The frame of a hand-held spray gun carries all its other pieces; from the nozzle's tip on the needle's axis, x runs down, y back and z left, in mm. Along the needle it takes the air head (M12 x 1, y 26.5, with a 3 mm peg at x -13.5), packing nut (M8 x 0.75, y 43.5), a sliding 7.2 mm collar and the rear bush (M12 x 1, y 109); elsewhere the air valve (M12 x 1, parallel, x 29.5, y 73), fan valve (M10 x 1, sideways, 18.5/82.3/12.5), throttle (M11 x 1, upward, 136/106.5), air inlet (M12 x 1, raked 14°, 140.4/127.6) and cup inlet (M14 x 1, leaning back 27.5°, -24.8/45.9). The trigger's cheeks, 16.6 apart with 1 mm washers, turn on a 5 mm pin at -17.5/68, and their 7 mm pin moves 3.7 back from -0.2/63 and stops there under 950 N; expect 7 bar, paint, thinner and 30,000 a year.

Seven threaded ports and long air passages in a piece held all day call for light metal without pores. I forge it in 6061, age it to T6, then machine, polish and chrome it. The parting lies in the middle plane, with 3 degrees of draft and rounded edges.

The threads set the thickness, not the pressure: 17 mm leaves 2.5 mm on each side of an M12 thread. The waist under the trigger is 14.4 mm, which with two 1 mm washers fits between the cheeks.

Every air drilling starts inside a port or on the face under the air head, so none needs a plug. The main air passage is 8 mm and the two to the head are 4.8 mm. The link from air valve to fan valve meets its wall aslant, where a drill would wander, so it is a milled slot, tilted 35 degrees.

A 9 mm wide window lets the needle pin swing and stops it at both ends. 950 N there gives about 20 MPa. A hook on top hangs the gun up.

The model, in FreeCAD:

```python
"""Body."""

import FreeCAD as App
import Part
from FreeCAD import Vector
from math import cos, radians, sin, tan

M10 = (10, 1)
M11 = (11, 1)
M12 = (12, 1)
M14 = (14, 1)
M8_FINE = (8, 0.75)


def female(thread, mouth, end):
    """Corners of an inside thread that runs out in its tap drill's hole."""
    d, pitch = thread
    return [(d, mouth), (d, end), (round(d - pitch, 1), end)]


def land(d, z0, z1):
    """Corners of a plain diameter."""
    return [(d, z0), (d, z1)]


def lead_in(mouth_d, d, z):
    """Corners of the 20 degree cone that leads an O-ring from z into a bore of d."""
    return [(mouth_d, z), (d, z + round((mouth_d - d) / 2 / tan(radians(20)), 1))]


HEAD_Y, REAR_Y, FOOT_X, BELLY_X = 26.5, 109, 136, 18.5  # faces of the body
HALF, NECK_HALF = 8.5, 7.2  # half thickness of the body, and of its waist under the trigger
DRAFT, STOCK = 3, 1  # of the forging
PIVOT = (-17.5, 68)
VALVE_X, VALVE_Y = 29.5, 73
FAN_X, FAN_Y, FAN_Z = 18.5, 82.3, 12.5
THROTTLE_Y, INLET_Y, RAKE, INLET_BOSS = 106.5, 126.5, 14, 4.5
CUP_Y, CUP_TILT, CUP_BOSS = 33, 27.5, 28
PACKING_Y = 43.5
DOWN_HANDLE = Vector(cos(radians(RAKE)), sin(radians(RAKE)), 0)
UP_CUP = Vector(-cos(radians(CUP_TILT)), sin(radians(CUP_TILT)), 0)
UP, BACK, DOWN = Vector(0, 0, 1), Vector(0, 1, 0), Vector(1, 0, 0)
INLET_FACE = Vector(FOOT_X, INLET_Y, 0) + DOWN_HANDLE * INLET_BOSS
CUP_FACE = Vector(0, CUP_Y, 0) + UP_CUP * CUP_BOSS
FRAME = [(-9, 73.5, 0), (-9, REAR_Y + STOCK, 0), (20.5, REAR_Y + STOCK, 2), (20.5, 132.5, 0), (30, 132.5, 6), (37.5, 137, 4),
         (49.3, 111, 12), (66, 113.5, 10), (78, 109, 0), (78, 102, 0), (33, 92, 0), (33, 73.5, 0)]
RAIL = [(-9, 76, 0), (-9, REAR_Y + STOCK, 0), (3.5, REAR_Y + STOCK, 0), (1.8, 88, 20), (-1.4, 76, 0)]  # raised along the top of each side
WAIST = [(BELLY_X - 0.7, 45, 0), (BELLY_X + 1.8, 81.5, 0), (-9, 81.5, 0), (-19, 77, 3), (-27.5, 81, 1), (-27.5, 89, 1), (-18, 90.5, 0),
         (-18.5, 96, 0), (-36, 93.5, 2.5), (-36, 80, 3), (-11, 45, 0)]  # with the hook
BLOCK = [(BELLY_X, 30, 0), (BELLY_X, 52.5, 0), (-15, 52.5, 0), (-10, 44, 0), (-10, 30, 0)]
HEAD_D, HEAD_END, BOSS_D = 35.5, 41, 18
FRONT_Y, GRIP_FRONT_Y, BACK_Y, GRIP_RAKE = 107.5, 99.5, 133.5, 12.5  # front of the handle and of its lower grip, and their back, at the foot
REST_X = 97  # underside of the finger rest
REST = [(69.5, 2.6, 3), (71.5, 3.3, 5.2), (76, 4.8, 6.8), (86, 8.4, 8), (104, 15, 8.3)]  # y, height, half width
RIB_PITCH, RIB_GAP, RIB_HIGH, BACK_RIBS, FRONT_RIBS = 6.4, 1.6, 0.5, 9, 6
WINDOW_W, WINDOW_Y = 9, (59, 70.35)  # slot for the needle pin
PIVOT_D = 5
PEG_X = -13.5
PEG_D = 3
PACKING_DEPTH, VALVE_DEPTH, THROTTLE_DEPTH, PAINT_DEPTH = 31, 49, 40, 9.6
PORTS = {  # mouth, way in, and the bore from its spot face inward
    "head": (Vector(0, HEAD_Y, 0), BACK, [*land(40, -3, 0), *female(M12, 0, 9.5), (11, PACKING_Y - HEAD_Y),
                                          *female(M8_FINE, PACKING_Y - HEAD_Y, 25), (7.2, PACKING_DEPTH), *land(3.1, PACKING_DEPTH, 36)]),
    "valve": (Vector(VALVE_X, VALVE_Y, 0), BACK, [*land(18, -3, 0), *female(M12, 0, 7), (11, 11.3), *lead_in(10.8, 10, 11.3), (10, 39), *land(8, 39, VALVE_DEPTH)]),
    "rear": (Vector(0, REAR_Y, 0), -BACK, [*land(20, -3, 0), *female(M12, 0, 9), (11, 11), *land(7.5, 11, 42)]),
    "fan": (Vector(FAN_X, FAN_Y, FAN_Z), -UP, [*land(20, -3, 0), *female(M10, 0, 6), (9, 12), *land(6, 12, 18.5)]),
    "throttle": (Vector(FOOT_X, THROTTLE_Y, 0), -DOWN, [*land(18, -3, 0), *female(M11, 0, 9.5), (10, THROTTLE_DEPTH)]),
    "inlet": (INLET_FACE, -DOWN_HANDLE, [*land(18, -2, 0), *female(M12, 0, 9), (11, 11)]),
    "paint": (CUP_FACE, -UP_CUP, [*land(20, -2, 0), *female(M14, 0, 8), (13, PAINT_DEPTH)]),
}
CENTRE_AIR, HORN_AIR = Vector(9.5, HEAD_Y, 3.2), Vector(13.2, HEAD_Y, -3.2)
MAIN_AIR = (Vector(FOOT_X - THROTTLE_DEPTH, THROTTLE_Y, 0), Vector(VALVE_X + 4.5, THROTTLE_Y, 0), 8)  # from the throttle's seat to the air valve
LINK_MOUTH, LINK_TILT = Vector(FAN_X - 1.8, FAN_Y, FAN_Z), 35  # a slot, milled aslant through the fan valve's port
LINK_L, LINK_W, LINK_DEPTH = 4.5, 4, 16.5  # it leads from the air valve up to the fan valve
PASSAGES = [  # from, to, diameter
    (CENTRE_AIR, Vector(15, FAN_Y - 1, CENTRE_AIR.z), 4.8),
    (HORN_AIR, Vector(15.5, FAN_Y, HORN_AIR.z), 4.8),
    (INLET_FACE - DOWN_HANDLE * 11 - BACK * 2.2, Vector(FOOT_X - 32, THROTTLE_Y + 1, 0), 5.5),  # from the inlet across to the throttle
    (CUP_FACE - UP_CUP * PAINT_DEPTH, Vector(-1, 39, 0), 5.5),  # paint
    (Vector(PEG_X, HEAD_Y, 0), Vector(PEG_X, HEAD_Y + 3.5, 0), PEG_D + 0.1),
]
LEAN = tan(radians(DRAFT))


def spun(*corners):
    """A solid of revolution about z through corners (diameter, z)."""
    points = [Vector(d / 2, 0, z) for d, z in corners]
    return Part.Face(Part.makePolygon(points + points[:1])).revolve(Vector(0, 0, 0), UP, 360)


def plug(corners):
    """The same, closed on its axis."""
    return spun((0, corners[0][1]), *corners, (0, corners[-1][1]))


def outline(corners):
    """A closed wire through corners (x, y, radius)."""
    rounds = []
    for before, (x, y, radius), after in zip(corners[-1:] + corners[:-1], corners, corners[1:] + corners[:1]):
        here = Vector(x, y, 0)
        a = (Vector(before[0], before[1], 0) - here).normalize()
        b = (Vector(after[0], after[1], 0) - here).normalize()
        half_angle = a.getAngle(b) / 2
        reach = radius / tan(half_angle)
        middle = here + (a + b).normalize() * (radius / sin(half_angle) - radius)
        rounds.append((here + a * reach, middle, here + b * reach))
    edges = []
    for (start, middle, end), following, corner in zip(rounds, rounds[1:] + rounds[:1], corners):
        if corner[2]:
            edges.append(Part.Arc(start, middle, end).toShape())
        edges.append(Part.LineSegment(end, following[0]).toShape())
    return Part.Wire(edges)


def slot(length, width):
    """The outline of a slot that runs along y, centred."""
    r = width / 2
    y = length / 2 - r
    return Part.Wire([
        Part.Arc(Vector(r, y, 0), Vector(0, y + r, 0), Vector(-r, y, 0)).toShape(),
        Part.LineSegment(Vector(-r, y, 0), Vector(-r, -y, 0)).toShape(),
        Part.Arc(Vector(-r, -y, 0), Vector(0, -y - r, 0), Vector(r, -y, 0)).toShape(),
        Part.LineSegment(Vector(r, -y, 0), Vector(r, y, 0)).toShape(),
    ])


def drawn_in(corners, by):
    """The corners of an outline whose sides all lie further in; its rounds keep their centres."""
    following = corners[1:] + corners[:1]
    area = sum(a[0] * b[1] - b[0] * a[1] for a, b in zip(corners, following))
    turn = 1 if area > 0 else -1
    moved = []
    for before, (x, y, radius), after in zip(corners[-1:] + corners[:-1], corners, following):
        here = Vector(x, y, 0)
        a = (here - Vector(before[0], before[1], 0)).normalize()
        b = (Vector(after[0], after[1], 0) - here).normalize()
        point = here + UP.cross(a + b) * (turn * by / (1 + a.dot(b)))
        if radius:
            radius += -by if a.cross(b).z * turn > 0 else by
        moved.append((point.x, point.y, radius))
    return moved


def along(origin, way):
    """The place of a piece whose z runs that way; its x lies in the gun's middle plane."""
    x = way.cross(UP) if abs(way.z) < 0.99 else DOWN
    return App.Placement(origin, App.Rotation(x, way.cross(x), way, "ZXY"))


def placed(shape, place):
    """A newly made shape, put in its place."""
    shape.Placement = place
    return shape


def prism(section, place, length):
    """A wire extruded along its own z, put in its place."""
    return placed(Part.Face(section).extrude(Vector(0, 0, length)), place)


def drilling(start, end, d):
    """A drilled hole with its point; it begins a little outside its start."""
    depth = (end - start).Length
    hole = spun((0, -d / 3), (d, -d / 3), (d, depth), (0, depth + 0.3 * d))
    return placed(hole, along(start, (end - start).normalize()))


def slab(corners, half, edge):
    """A forged web: drafted from the middle plane, with round edges."""
    top = outline(drawn_in(corners, half * LEAN)).translated(Vector(0, 0, half))
    upper = Part.makeLoft([outline(corners), top], True, True)
    face = max(upper.Faces, key=lambda f: f.CenterOfMass.z)
    upper = upper.makeFillet(edge, face.Edges)
    return upper.fuse(upper.mirror(Vector(0, 0, 0), UP))


def forged_section(a, b, half, radius, bevel=False):
    """From a to b, drafted both ways from the middle plane; the side at a is bevelled or rounded."""
    front = [(a + 4 * LEAN, half - 4.3, 2), (a + 3.5, half, 2)] if bevel else [(a + half * LEAN, half, radius)]
    upper = [*front, (b - half * LEAN, half, radius)]
    return outline([(a, 0, 0), *upper, (b, 0, 0), *[(u, -v, r) for u, v, r in upper[::-1]]])


def grip(front, back, bands, grow=0, radius=7.5):
    """The handle's section from front to back (y at the foot), kept within bands (x from, x to)."""
    rake = radians(GRIP_RAKE)
    down = Vector(cos(rake), sin(rake), 0)
    across = App.Rotation(Vector(-sin(rake), cos(rake), 0), UP, down, "ZXY")
    section = forged_section((front - back) * cos(rake) - grow, grow, HALF + grow, radius + grow, bevel=True)
    handle = prism(section, App.Placement(Vector(FOOT_X, back, 0) - down * 120, across), 240)
    place = App.Placement(Vector(0, back + 75, 0), App.Rotation(DOWN, 90))
    kept = [prism(forged_section(x0, x1, HALF + 1, 0), place, 150) for x0, x1 in bands]
    return handle.common(Part.makeCompound(kept))


def ribs(count, end):
    return [(end - (k + 1) * RIB_PITCH + RIB_GAP, end - k * RIB_PITCH) for k in range(count)]


def boss(d, length):
    """A forged round whose face is cut to z = 0; both its ends have draft."""
    ends = prism(
        forged_section(-length, STOCK + d / 2 * LEAN, d, 0),
        App.Placement(Vector(d, 0, 0), App.Rotation(BACK, -90)),
        2 * d,
    )
    return plug([(d - 5, -length), (d, 2.5 - length), (d, 3)]).common(ends)


def make_body_forging():
    rest = Part.makeLoft(
        [
            placed(forged_section(REST_X - high, REST_X, half, 1), App.Placement(Vector(0, y, 0), App.Rotation(DOWN, 90)))
            for y, high, half in REST
        ],
        True,
        True,
    )
    fan_boss = Part.makeCone(BOSS_D / 2 + 0.6, BOSS_D / 2 - 0.6, FAN_Z + STOCK + 3 - HALF, Vector(FAN_X, FAN_Y, HALF - 3), UP)
    forging = slab(FRAME, HALF, 3)
    for piece in (
        slab(RAIL, HALF + RIB_HIGH, 3),
        slab(WAIST, NECK_HALF, 1.2),
        slab(BLOCK, HALF, 2.5),
        placed(boss(HEAD_D, HEAD_END - HEAD_Y), along(Vector(0, HEAD_Y, 0), -BACK)),
        placed(boss(BOSS_D, 19), along(CUP_FACE, UP_CUP)),
        placed(boss(2 * HALF - 0.3, 22), along(Vector(VALVE_X, VALVE_Y, 0), -BACK)),
        fan_boss,
        grip(FRONT_Y, BACK_Y, [(VALVE_X - 2, FOOT_X + STOCK)]),
        grip(GRIP_FRONT_Y, BACK_Y - 8, [(REST_X - 3, FOOT_X + STOCK)], radius=2),
        placed(boss(2 * HALF - 0.8, 12), along(INLET_FACE, DOWN_HANDLE)),
        rest,
        grip(BACK_Y - 17, BACK_Y, ribs(BACK_RIBS, FOOT_X - 5), RIB_HIGH),
        grip(GRIP_FRONT_Y, GRIP_FRONT_Y + 14, ribs(FRONT_RIBS, FOOT_X), RIB_HIGH, 1.5),
    ):
        forging = forging.fuse(piece)
    return forging.removeSplitter()


body = make_body_forging()
for mouth, way, bore in PORTS.values():
    body = body.cut(placed(plug(bore), along(mouth, way)))
for passage in (MAIN_AIR, *PASSAGES):
    body = body.cut(drilling(*passage))

link = prism(slot(LINK_L, LINK_W), App.Placement(LINK_MOUTH, App.Rotation(BACK, -LINK_TILT)), -LINK_DEPTH)
window = prism(
    slot(WINDOW_Y[1] - WINDOW_Y[0], WINDOW_W),
    App.Placement(Vector(0, sum(WINDOW_Y) / 2, -HALF), App.Rotation()),
    2 * HALF,
)
pivot = Part.makeCylinder(PIVOT_D / 2, 2 * HALF, Vector(*PIVOT, -HALF))

result = body.cut(link).cut(window).cut(pivot)
Part.show(result)
```
